A drone's lift motor needs its lower bearing closed and held from below. Take the bearing's lower face as zero. Its outer ring is 32 mm across and must be held; its inner ring turns at 3,600 rpm with a 20 mm washer and a screw head that reach down to 4.3 mm below zero. The motor's base is open below the bearing: 52 mm wide down to 3.5 mm below zero, then 68.2 mm wide to its underside at 6 mm, which sits on a flat pad. It has three M3 threads on a 60 mm circle. Lift goes the other way, so the load is only the rotor's 1 kg in a 3 g landing, about 30 N. The place gets wet; 2,400 are needed a year.

The cover has 6 mm of height and must hold one ring without touching the other. It is round but for three screw holes, so I turn it from 6061-T6 bar, drill the holes and part it off. Then it is turned over, to face its underside and countersink the holes.

A rim of 31.8 mm outside and 27 mm inside stands up to the bearing and touches only the outer ring. Inside it, the 20 mm washer turns with 3.5 mm to spare all round. The floor is closed, to keep spray out of the bearing. It is 1 mm thick, which leaves about 0.7 mm under the screw head; at 30 N on the rim, the floor carries nothing.

The flange is 68 mm across and 2.5 mm thick, so it fills its recess and lies flush with the base. Its three M3 screws are countersunk for the same reason: nothing may stand proud of the face that sits on the pad.

The model, in build123d:

```python
"""Bearing cover."""

import math
from functools import cache
from build123d import *

CLEAR = {3: 3.4, 4: 4.5, 5: 5.5, 8: 8.5}  # clearance holes for M3, M4, M5 and M8
MOUNT_TOP = 33
BEARING_Z = (39, 58)
COVER_D = 68
COVER_T = 2.5
COVER_PCD = 60
COVER_SKIN = [(COVER_D / 2, MOUNT_TOP), (COVER_D / 2, MOUNT_TOP + COVER_T), (15.9, MOUNT_TOP + COVER_T), (15.9, BEARING_Z[0])]
COVER_BORE = [(0, MOUNT_TOP + 1), (13.5, MOUNT_TOP + 1), (13.5, BEARING_Z[0])]


def sin(angle):
    return math.sin(math.radians(angle))


def cos(angle):
    return math.cos(math.radians(angle))


def outline(points, inset=0):
    """A face through corners (x, y) or (x, y, radius), moved inward by inset."""
    spots = [Vector(p[0], p[1]) for p in points]
    if sum(a.cross(b).Z for a, b in zip(spots, spots[1:] + spots[:1])) < 0:
        return outline(points[::-1], inset)
    bends, edges = [], []
    for i, point in enumerate(points):
        come, go = (spots[i] - spots[i - 1]).normalized(), (spots[(i + 1) % len(spots)] - spots[i]).normalized()
        turn = math.atan2(come.cross(go).Z, come.dot(go))
        tip = spots[i] + Vector(-come.Y - go.Y, come.X + go.X) * (inset / (1 + come.dot(go)))
        radius = max(point[2] - inset * math.copysign(1, turn), 0.3) if len(point) > 2 else 0
        reach = radius * math.tan(abs(turn) / 2)
        bends.append((tip - come * reach, come, tip + go * reach))
    for i, (start, come, end) in enumerate(bends):
        if (start - bends[i - 1][2]).length > 1e-6:
            edges.append(Edge.make_line(bends[i - 1][2], start))
        if (end - start).length > 1e-6:
            edges.append(Edge.make_tangent_arc(start, come, end))
    return Face(Wire(edges))


def turned(skin, bore=None):
    """The half section of a round piece: (radius, z) up the outside and up the bore."""
    bore = bore or [(0, skin[0][1]), (0, skin[-1][1])]
    return Plane.XZ * outline([*skin, *reversed(bore)])


def facing(point, way=(0, 0, 1)):
    """A place whose z axis points out of a face."""
    return Plane(origin=point, z_dir=way).location


def below(points, z):
    return [facing((x, y, z), (0, 0, -1)) for x, y in points]


def holes(places, d, depth):
    with Locations(*places):
        Cylinder(d / 2, depth, align=(Align.CENTER, Align.CENTER, Align.MAX), mode=Mode.SUBTRACT)


def countersinks(places, d, depth):
    """Holes for ISO 10642 heads."""
    holes(places, CLEAR[d], depth)
    for place in places:
        add(place * Solid.make_cone(CLEAR[d] / 2, 1.12 * d + 1, 1.12 * d + 1 - CLEAR[d] / 2, Plane.XY.offset(CLEAR[d] / 2 - 1.12 * d)), mode=Mode.SUBTRACT)


COVER_SCREWS = [(COVER_PCD / 2 * cos(a), COVER_PCD / 2 * sin(a)) for a in (0, 120, 240)]


@cache
def make_bearing_cover():
    """Its rim holds the lower bearing's outer ring. The bearing's lower face, the brief's zero, lies at z = 39."""
    with BuildPart() as cover:
        revolve(turned(COVER_SKIN, [(0, MOUNT_TOP), *COVER_BORE]), Axis.Z)
        countersinks(below(COVER_SCREWS, MOUNT_TOP), 3, COVER_T)
    return cover.part


result = make_bearing_cover()
```
